One bracket must carry a depth camera and an ultrasonic sensor behind the front shell of a delivery robot. The camera's aim matters most.

Datum: the base plate's top, on the centreline, directly below the ultrasonic sensor's back face. That sensor is centred 151 up and has M3 threads in its back, 16 either side. The camera is 54 wide, 26 high and 16 deep. Its front face is centred 23 ahead and 116 up, tilted 15 degrees down. Two M3 threads in its left end, seen from the front, lie 8 behind its front, 7 above and below its middle.

The steel plate can be tapped and is free to 40 behind the datum. A deck 99 to 105 up has a notch 66 wide, its back edge 9 behind the datum. Stay within 30 ahead and 163 up. The sensors weigh 80 g together. Yearly need: 3,000.

Both sensors can hang on a single upright that passes through the deck's notch. I cut it from 3 mm DC01 sheet, 48 mm wide and 160 high, with a 28 mm foot bent backward and two 4.5 mm holes for M4 screws into the plate.

Thickness is for aim, not strength. A 10 N knock at the camera's height bends a 48 × 3 mm upright by about 0.23 mm.

The ultrasonic sensor screws flat to the front of the upright. The camera fixes by its end, so an ear on the left is bent forward to lie against it. The ear's outer face is 30 mm from the centreline, 3 mm clear of the notch. The tilt comes from the ear's two 3.4 mm holes, which are set on a line leaning 15 degrees. All bends stay square, and the laser sets the holes' angle. The M3 screws have 0.4 mm of play in these holes, which over their 14 mm pitch lets the camera turn by 1.6 degrees either way, and any error in the foot's bend adds to that. So a gauge standing on the plate must hold the camera at 15 degrees while its screws are tightened. The finished bracket is zinc plated.

CAD program (CadQuery, mm):

```python
"""Sensor bracket. Its ear holds the camera, tilted down. Heights count from the floor: the brief's datum is at (0, -212, 51), and ahead is -y."""

import cadquery as cq

EYE_Z = 167
SONAR_Z = 202
PLATE_Z = 45
PLATE_T = 6
PLATE_TOP = PLATE_Z + PLATE_T
CAMERA_W, CAMERA_H, CAMERA_T, CAMERA_Y, CAMERA_TILT = 54, 26, 16, -235, 15  # 58 degrees of view: it sees the floor from 0.2 m ahead on
SENSOR_Y = -212
SHEET_T = 3
BEND_R = 2 * SHEET_T  # outside radius; the inside radius is one thickness
CLEAR = {3: 3.4, 4: 4.5, 5: 5.5, 6: 6.6, 8: 9}  # ISO 273 medium

ear = -CAMERA_W / 2 - SHEET_T
back = SENSOR_Y + SHEET_T
top = SONAR_Z + 9

# Upright and foot, section in (y, z)
upright = (
    cq.Workplane("YZ")
    .moveTo(SENSOR_Y, top)
    .lineTo(SENSOR_Y, PLATE_TOP + BEND_R)
    .tangentArcPoint((SENSOR_Y + BEND_R, PLATE_TOP), relative=False)
    .lineTo(SENSOR_Y + 28, PLATE_TOP)
    .lineTo(SENSOR_Y + 28, PLATE_TOP + SHEET_T)
    .lineTo(SENSOR_Y + BEND_R, PLATE_TOP + SHEET_T)
    .tangentArcPoint((back, PLATE_TOP + BEND_R), relative=False)
    .lineTo(back, top)
    .close()
    .extrude(24, both=True)
)

# Camera ear, section in (x, y)
camera_ear = (
    cq.Workplane("XY", origin=(0, 0, EYE_Z + 2 - CAMERA_H / 2))
    .moveTo(0, back)
    .lineTo(ear + BEND_R, back)
    .tangentArcPoint((ear, back - BEND_R), relative=False)
    .lineTo(ear, CAMERA_Y)
    .lineTo(ear + SHEET_T, CAMERA_Y)
    .lineTo(ear + SHEET_T, back - BEND_R)
    .tangentArcPoint((ear + BEND_R, SENSOR_Y), relative=False)
    .lineTo(0, SENSOR_Y)
    .close()
    .extrude(CAMERA_H)
)

foot_screws = (
    cq.Workplane("XY", origin=(0, SENSOR_Y + 19, PLATE_TOP))
    .pushPoints([(-14, 0), (14, 0)])
    .circle(CLEAR[4] / 2)
    .extrude(SHEET_T)
)
camera_screws = (
    cq.Workplane("YZ", origin=(ear, CAMERA_Y, EYE_Z))
    .transformed(rotate=(0, 0, CAMERA_TILT))
    .pushPoints([(CAMERA_T / 2, -7), (CAMERA_T / 2, 7)])
    .circle(CLEAR[3] / 2)
    .extrude(SHEET_T)
)
sonar_screws = (
    cq.Workplane("XZ", origin=(0, back, SONAR_Z))
    .pushPoints([(-16, 0), (16, 0)])
    .circle(CLEAR[3] / 2)
    .extrude(SHEET_T)
)

result = (
    upright.union(camera_ear)
    .cut(foot_screws)
    .cut(camera_screws)
    .cut(sonar_screws)
)
```
